A motor's encoder turns with its shaft, and its body must be kept from rotating by a steel pin, 4 × 10, parallel to the axis at radius 15. Design what holds this pin. During phasing it is turned by hand to any angle; then it is clamped.

Heights start at the floor of its seat, a recess 36.9 across and 1.5 deep in the iron bracket. Three bought cleats stand on radius 22. Each has a flange 9.5 across and, below that, a body 1.4 high which must not touch the bracket. The encoder's nose, 22 across, begins at height 1, and its 37 mm body at 5.5, with a slot for the pin. A spring plunger presses the pin with up to 3 N. The chamber is dry and closed. Quantity: 500 a year.

With only 3 N on the pin, the loads are tiny; position and height matter. A plain ring does the job, turned from aluminium bar.

Its outside is 36.83 mm, which leaves 0.07 in the recess: it turns freely by hand but stays centred. The cleats overlap its edge by about 1.2 mm.

The thickness follows from the cleats. At 3 mm the ring stands 1.5 above the bracket, so the 1.4 mm cleat bodies stay 0.1 clear and the whole screw force presses on the ring. It also ends below the encoder's body at 5.5. The 24 mm bore clears the 22 mm nose that dips into it.

The pin's hole is reamed to 3.98 for a press fit, through the full thickness, with 1 mm of metal left towards the bore. Edges are broken 0.2 mm.

The part in build123d (millimetres):

```python
"""Encoder ring."""

import math
from build123d import *

RING = (24, 36.83, 3)
RING_PIN = (4, 10, 15)  # diameter, length, radius
RING_PIN_HOLE_D = RING_PIN[0] - 0.02
RING_EDGE = 0.2


def broken(corners):
    """The points of a contour; a corner with a third number is chamfered by so much."""
    points = []
    for k, (r, s, *chamfered) in enumerate(corners):
        if not chamfered:
            points.append((r, s))
            continue
        for r1, s1, *_ in (corners[k - 1], corners[(k + 1) % len(corners)]):
            share = chamfered[0] / math.hypot(r1 - r, s1 - s)
            points.append((r + (r1 - r) * share, s + (s1 - s) * share))
    return points


def half_section(corners, plane=Plane.XY):
    """The face that a round piece is revolved from: (radius, place along the axis)."""
    return Face(Wire.make_polygon([plane.from_local_coords(p) for p in broken(corners)]))


def ring_section(bore, outside, long, edge=0.0):
    """The half section of a plain ring along z."""
    edges = (edge,) if edge else ()
    return half_section([(r, z, *edges) for r, z in ((bore / 2, 0), (outside / 2, 0), (outside / 2, long), (bore / 2, long))], Plane.XZ)


with BuildPart() as ring:
    revolve(ring_section(*RING, RING_EDGE), Axis.Z)
    with Locations((0, RING_PIN[2], RING[2])):
        Hole(RING_PIN_HOLE_D / 2, RING[2])

result = ring.part
```
